- Last gear of a small gearmotor, and the shaft end that drives the wheel.
- Datum: housing joint plane on the shaft's axis, z toward the wheel.
- Driven by a 15-tooth pinion, module 0.5, 20 degrees, no shift, 11.25 away, from z = 5.2 to 7.9; ratio 2:1.
- The housing wall, z = 8.05 to 9.3, has a 5.6 hole that supports the shaft.
- A 2 mm steel pin, ending at z = 11, joins it to the inner half of the shaft, whose end face at z = 5.6 is the stop. The pin may be 0.5 too long.
- The wheel's socket fits 5.4 with two flats 3.7 apart, from z = 10.5 to 18.5. From z = 15.2 on, crush ribs in it, 5.3 ±0.04 across the round, grip the shaft; nothing else keeps the wheel on.
- Loads: 0.08 N m stalled; 4.2 N across the shaft at z = 27.7.
- 20,000 a year.

Gear and shaft end are one acetal moulding, so the wheel's torque never has to pass through a pressed joint. The pin only has to keep the two shaft halves in line and turn the unloaded inner one.

For 2:1 at 11.25 the gear has 30 teeth, 1.9 thick. A collar of 7.2 beside it takes thrust, 0.15 from the housing wall.

The shaft is 5.4, with flats of 3.7 over the last 8.2 mm, which start just outside the wall. That is its weak spot in bending: 4.2 N x 17.4 mm = 73 N mm on 10 mm³, or 7 MPa.

The pin's bore is 1.94, held to ±0.035 so that it always grips. It ends at z = 11.8 and leaves 0.8 beyond the nominal pin, so a long one can't hold the gear off its stop. From there a slim core runs out to the tip and lets the air escape as the pin is pressed in. The tip is chamfered to find the socket. From z = 15.2 on, the 5.4 is held to ±0.04, so that the wheel's ribs always have 0.02 to 0.18 to grip.

The model, in CadQuery:

```python
"""Output gear."""

from math import acos, cos, degrees, pi, radians, sin, tan
import cadquery as cq

CASE_W = 18.6
CASE_WALL = 1.25
SHAFT_D = 5.4
SHAFT_FLATS = 3.7
SHAFT_SPAN = 37
FLAT_L = 8.2
PIN_TIGHT = 1.94
SHAFT_CORE = 1.5
SHAFT_PIN_L = 20
SHAFT_PIN_Z = -9
PIN_SPARE = 0.8
MODULE = 0.5
PRESSURE = radians(20)
ADDENDUM = 0.95
DEDENDUM = 1.25
BACKLASH = 0.1
STAGE_TEETH = 30
END_PLAY = 0.15
OUTPUT_Z = 5.6
GEAR_T = 1.9
CASE_INSIDE = CASE_W / 2 - CASE_WALL


def polar(r, angle):
    return (r * cos(radians(angle)), r * sin(radians(angle)))


def level(z):
    return cq.Workplane("XY", origin=(0, 0, z))


def two_flats(z, d, flats, length):
    """A round bar cut to two flats across y."""
    return level(z).circle(d / 2).extrude(length).intersect(level(z).rect(d + 1, flats).extrude(length))


def spur_teeth(z, teeth, thickness):
    """An involute wheel with a tooth on +x."""
    pitch_r = MODULE * teeth / 2
    base_r, tip_r, root_r = pitch_r * cos(PRESSURE), pitch_r + MODULE * ADDENDUM, pitch_r - MODULE * DEDENDUM

    def half_tooth(r):
        roll = acos(min(base_r / r, 1))
        return degrees(pi / 2 / teeth - BACKLASH / 4 / pitch_r + tan(PRESSURE) - PRESSURE - tan(roll) + roll)

    mid_r = (base_r + tip_r) / 2
    foot, mid, tip = half_tooth(base_r), half_tooth(mid_r), half_tooth(tip_r)
    step = 360 / teeth
    wheel = level(z).moveTo(*polar(root_r, -foot))
    for k in range(teeth):
        at = k * step
        wheel = (
            wheel.lineTo(*polar(base_r, at - foot))
            .threePointArc(polar(mid_r, at - mid), polar(tip_r, at - tip))
            .lineTo(*polar(tip_r, at + tip))
            .threePointArc(polar(mid_r, at + mid), polar(base_r, at + foot))
            .lineTo(*polar(root_r, at + foot))
        )
        if k < teeth - 1:
            wheel = wheel.lineTo(*polar(root_r, at + step - foot))
    return wheel.close().extrude(thickness)


def shaft_end(start, pin_end):
    """One end of the TT shaft, 5.4 with flats of 3.7, from start to its tip, with the seat of the steel pin."""
    tip = SHAFT_SPAN / 2
    core = cq.Solid.makeCone(SHAFT_CORE / 2 - 0.1, SHAFT_CORE / 2, tip - pin_end, pnt=cq.Vector(0, 0, pin_end))
    return (
        level(start)
        .circle(SHAFT_D / 2)
        .extrude(tip - FLAT_L - start)
        .union(two_flats(tip - FLAT_L, SHAFT_D, SHAFT_FLATS, FLAT_L))
        .faces(">Z")
        .edges()
        .chamfer(0.3)
        .cut(core)
        .copyWorkplane(cq.Workplane(cq.Plane(origin=(0, 0, start), xDir=(1, 0, 0), normal=(0, 0, -1))))
        .pushPoints([(0, 0)])
        .cskHole(PIN_TIGHT, PIN_TIGHT + 0.6, 90, depth=pin_end - start)
    )


collar = level(OUTPUT_Z).circle(3.6).extrude(CASE_INSIDE - END_PLAY - OUTPUT_Z)  # thrust collar
bore = level(OUTPUT_Z).circle(SHAFT_FLATS / 2).extrude(CASE_W / 2, both=True)

result = (
    spur_teeth(OUTPUT_Z, STAGE_TEETH, GEAR_T)
    .union(collar)
    .cut(bore)
    .union(shaft_end(OUTPUT_Z, SHAFT_PIN_Z + SHAFT_PIN_L + PIN_SPARE))
)
```
